Design the shaft that takes a motor's torque to a toothed belt pulley. Positions are along the shaft from the pulley's middle, plus toward the motor.
- Pulley: 16.5 mm wide, bore 12.1 mm, with a keyway for a 4 x 4 x 14 key; a 1 mm flange ring of 12.2 mm bore on each side.
- Bearings: two 12 x 21 x 5, inner faces at ±11 mm. A 1.75 mm spacer fills the gap on the minus side only.
- Coupling: clamp hub of 10 mm bore, from +37.5 to +49.5 mm.
- The housing's side face is at +18.5 mm, with a 16 mm hole beyond it.
- Torque up to 1.9 N m, belt pull 159 N.
- Pulley, rings and bearings must find their places without measuring.
- Dry workshop; 800 a year.

To place pulley, rings and bearings without measuring, the shaft has one 14.5 mm collar, from +9.25 to +11 mm. The motor-side bearing stops on one face of it. Flange, pulley, flange, spacer and second bearing stack against the other.

It is turned from stainless 303, which needs no plating on its fitted seats, and the seats are ground. The bearing journals are 12.005 mm. The pulley's land is 12.125 mm, a light press in a 12.1 mm bore, and it starts only at -3 mm. The pulley therefore slides over the journal and 4 mm onto its key before the press begins, so it can't go on out of line.

The end is 9.98 mm for the coupling and stops at +49 mm, 11.5 mm inside the hub. The keyseat is the weakest place: the largest full circle left there is 9.5 mm, and 1.9 N m gives 16 x 1,900 / (π x 9.5³) = 11 MPa in torsion. The belt bends the shaft with both its runs, and the 159 N pull is only their difference. With 159 N of tension left in the slack run, they pull 318 + 159 = 477 N together. Between bearings 27 mm apart, that adds 477 x 27 / 4 / 84 = 38 MPa of bending. Both are low, even with the notch effect.

The part in CadQuery (millimetres):

```python
"""Drive shaft."""

import cadquery as cq

LEAD_IN = 0.4  # chamfer on the shaft's ends and the outer end of the motor-side journal
RAIL_W = 37
PULLEY_W = 16.5
RIM_T = 1
BEARING_BORE = 12
BEARING_W = 5
BEARING_Y = 11
COLLAR_D, COLLAR_Y = 14.5, PULLEY_W / 2 + RIM_T  # the shaft's collar: one bearing stops on it, and from the other side the rest
PULLEY_BORE, LAND_START = 12.1, -3  # the pulley slides over the journal and onto its key before the press begins
JOURNAL_D, LAND_D = BEARING_BORE + 0.005, PULLEY_BORE + 0.025  # k5 under the bearings, a press under the pulley
STUB_D = 9.98
STUB_END = 49
KEY_W = 4
KEY_L = 14
KEY_SEAT = 2.5

FLUSH_END = BEARING_Y + BEARING_W
LONG_SEAT = [(JOURNAL_D / 2, LAND_START - 0.5), (LAND_D / 2, LAND_START), (LAND_D / 2, COLLAR_Y), (COLLAR_D / 2, COLLAR_Y)]
SHORT_SEAT = [(COLLAR_D / 2, BEARING_Y), (JOURNAL_D / 2, BEARING_Y)]


def shaft_outline(end):
    """From the flush end over the pulley's land and the collar to the far end of the second journal: (radius, z)."""
    r = JOURNAL_D / 2
    return [(r - LEAD_IN, -FLUSH_END), (r, LEAD_IN - FLUSH_END), *LONG_SEAT, *SHORT_SEAT, (r, end - LEAD_IN), (r - LEAD_IN, end)]


def drive_outline():
    shoulder = RAIL_W / 2
    return shaft_outline(shoulder) + [(STUB_D / 2, shoulder), (STUB_D / 2, STUB_END - LEAD_IN), (STUB_D / 2 - LEAD_IN, STUB_END)]


shaft = (
    cq.Workplane("XZ")
    .polyline([(0, -FLUSH_END), *drive_outline(), (0, STUB_END)])
    .close()
    .revolve(360, (0, 0, 0), (0, 1, 0))
)
keyway = (
    cq.Workplane("YZ")
    .workplane(offset=BEARING_BORE / 2 - KEY_SEAT)
    .slot2D(KEY_L, KEY_W, 90)
    .extrude(KEY_W)
)

result = shaft.cut(keyway)
```
